This pin is the hinge of a sprung wheel arm under an indoor robot. Measuring inward from the outer lug's outer face: the outer lug fills 0 to 5 mm, the arm with its plastic bushes 5.3 to 53.3 mm, and the inner lug 57.8 to 62.8 mm. All bores are 16 mm and in line.

Welding can pull the inner lug a little along the axis, so the arm must be located from the outer lug only. A 4 mm dowel stands 3 mm out of the outer lug's face, 12 mm from the axis; use it to stop the pin turning, so that only the bushes wear.

The pin goes in from outside while the side panel is off; with the panel on, 39 mm is free there. The arm swings a few degrees. Scrubbing tyres tilt it with up to 35 N m across the two lugs and push 150 N along the pin. 200 a year; wet floors happen.

Wet floors and a plastic bush call for a smooth pin that doesn't rust, so I turn it from 303 stainless.

The shank is 15.96 mm, a sliding fit in the 16 mm bores. A 24 x 3 mm head bears on the outer lug. A groove 53.6 mm from the head takes an E-clip just inside the arm, so head and clip hold the arm to the outer lug with 0.3 mm of play at each side. Beyond the clip the pin simply floats in the inner lug. It ends 3 mm past it, with a 1.5 mm lead-in for finding the holes.

The tilting moment puts 35,000/57.8 = 606 N on each lug. That bends the 12 mm groove and the full shank under the inner bush to about 24 MPa each.

A milled notch, 4.6 mm wide, in the head's rim drops over the dowel. It stops short of the shank. A centre hole in the tip supports the bar during turning.

The model, in build123d:

```python
"""Pivot pin. The head bears on z = 0; its notch keeps the pin still in the lugs, so that only the bushes wear. Head and clip hold the arm to the outer lug; the tip floats in the inner one."""

import math
from build123d import *

LUG_T = 5
LUG_PLAY = 0.3
ARM_IN = 186
ARM_W = 46
CENTRE_HOLE = 3
ARM_OUT = ARM_IN + ARM_W
PIN_D = 16
PIN_PLAY = 0.04
PIN_HEAD = (24, 3)
PIN_TIP = 3
PIN_LEAD = 1.5
BUSH_FLANGE = (24, 1)
INNER_LUG_X = 178
KEEPER_AT = 12
KEEPER_NOTCH = 4.6
PIN_CLIP = (1.3, 12, 1.35, 23, 10.1)  # DIN 6799: thickness, groove, its width, outside, gap
UP = (Align.CENTER, Align.CENTER, Align.MIN)
LUG_X = (INNER_LUG_X, ARM_OUT + BUSH_FLANGE[1] + LUG_PLAY + LUG_T / 2)


def turned(*steps):
    """Adds a round body about Z from steps of (diameter, from, to)."""
    for d, z0, z1 in steps:
        with Locations((0, 0, z0)):
            Cylinder(d / 2, z1 - z0, align=UP)


def rims(part, *circles):
    """The round edges about Z given as (diameter, z)."""
    return [e for e in part.edges().filter_by(GeomType.CIRCLE) for d, z in circles if abs(2 * e.radius - d) < 1e-3 and (e.arc_center - Vector(0, 0, z)).length < 1e-3]


def centre_hole(z):
    """For the tailstock, in an end that looks down."""
    with Locations((0, 0, z)):
        Cone(CENTRE_HOLE * math.tan(math.radians(30)), 0, CENTRE_HOLE, align=UP, mode=Mode.SUBTRACT)


PIN_GRIP, PIN_L = LUG_T + ARM_W + 2 * (BUSH_FLANGE[1] + LUG_PLAY), LUG_X[1] - LUG_X[0] + LUG_T + PIN_TIP

d, end, (_, groove, groove_w, *_) = PIN_D - PIN_PLAY, -PIN_L, PIN_CLIP
with BuildPart() as pin:
    turned((PIN_HEAD[0], 0, PIN_HEAD[1]), (d, -PIN_GRIP, 0), (groove, -PIN_GRIP - groove_w, -PIN_GRIP), (d, end, -PIN_GRIP - groove_w))
    chamfer(rims(pin, PIN_HEAD), 0.8)
    chamfer(rims(pin, (d, end)), PIN_LEAD)
    centre_hole(end)
    with BuildSketch():
        SlotCenterPoint((-KEEPER_AT - KEEPER_NOTCH, 0), (0.5 - KEEPER_AT, 0), KEEPER_NOTCH)
    extrude(amount=PIN_HEAD[1], mode=Mode.SUBTRACT)

result = pin.part
```
